- Guides and seals the plunger of a foot pump at up to 30 MPa.
- Screws into a valve block tapped M26 x 1.5, 14.5 mm deep, on a copper ring 26 x 31 x 2 mm.
- Plunger: 15.92 mm, hard chromed, 19 mm stroke. A snap ring of 1.6 mm wire near its inner end must keep it from leaving. In use the middle of this ring comes out to 7.6 mm from the block's face, and must still be free there.
- Seals: 16 x 2.5 O-ring with a 1.4 mm back-up ring, and a snap-in wiper 16 x 24 x 4/6.
- The return spring, 26 mm outside, goes round the plunger and needs its seat 44 mm from the block.
- Outside: dust and cutting oil.
- 2,000 a year; it must come out for new seals.

A spanner has to turn it, so I turn it from 32 mm hexagon bar in C45 and leave the hexagon on for 42 mm. With the 2 mm copper ring, its outer face is then the spring's seat, 44 mm from the block.

The bore is reamed to 16 mm. From outside come the wiper, then a groove for the O-ring with its back-up ring on the outer side, where pressure would squeeze the rubber into the gap.

The inner end is opened to 18.5 mm over 22.5 mm. The snap ring moves in there and meets the step before the plunger can leave. The thinnest wall is at the thread's relief: 2.55 mm. That is thick for its bore, where the hoop stress is at most 30 x (23.6² + 18.5²) / (23.6² - 18.5²) = 126 MPa. C45 yields at about 300 MPa, so it holds.

Zinc protects the outside; the bore is masked.

The model, in OpenSCAD:

```openscad
// Pump barrel. Its outer face, the spring's seat, is at z = 0, and z runs toward the block.

$fn = 96;

// a wiper's housing: its depth, its width, and the lip that keeps it in
WIPER_H = 4;
WIPER_W = 4;
WIPER_LIP = 2;
PLUNGER_D = 16;
SNAP_ROOM = [18.5, 22.5];  // diameter, depth
BARREL_AF = 32;
BARREL_HEX = 42;
BARREL_L = 57;
BARREL_THREAD = 26;
BARREL_CHAMFER = 1;
// grooves: floor diameter, width, z of the start
BARREL_GROOVE = [20, 4.65, 12];
BARREL_RELIEF = [BARREL_THREAD - 2.4, 3.15, BARREL_HEX];

eps = 0.01;

// The ring of metal that a groove takes out between two diameters.
module groove(size, rim) {
    floor_d = size[0];
    open_d = rim + sign(rim - floor_d) * 2 * eps;  // just past the rim
    translate([0, 0, size[2]])
        linear_extrude(size[1])
            difference() {
                circle(d = max(floor_d, open_d));
                circle(d = min(floor_d, open_d));
            }
}

// The room for a wiper on a rod of diameter d, from the face z = 0 inward.
module wiper_housing(d) {
    translate([0, 0, -eps])
        cylinder(d = d + WIPER_H, h = WIPER_LIP + 2 * eps);
    translate([0, 0, WIPER_LIP])
        cylinder(d = d + 2 * WIPER_H, h = WIPER_W);
}

// The cylinder for the thread, chamfered at its end.
module thread_blank() {
    r = BARREL_THREAD / 2;
    rotate_extrude()
        polygon([
            [0, BARREL_HEX - eps],
            [r, BARREL_HEX - eps],
            [r, BARREL_L - BARREL_CHAMFER],
            [r - BARREL_CHAMFER, BARREL_L],
            [0, BARREL_L]
        ]);
}

module barrel() {
    difference() {
        union() {
            cylinder(d = BARREL_AF / cos(30), h = BARREL_HEX, $fn = 6);
            thread_blank();
        }
        translate([0, 0, -eps])
            cylinder(d = PLUNGER_D, h = BARREL_L + 2 * eps);
        groove(BARREL_RELIEF, BARREL_THREAD);
        groove(BARREL_GROOVE, PLUNGER_D);  // housing of a 16 x 2.5 O-ring and its back-up ring
        wiper_housing(PLUNGER_D);
        translate([0, 0, BARREL_L - SNAP_ROOM[1]])
            cylinder(d = SNAP_ROOM[0], h = SNAP_ROOM[1] + eps);
    }
}

barrel();
```
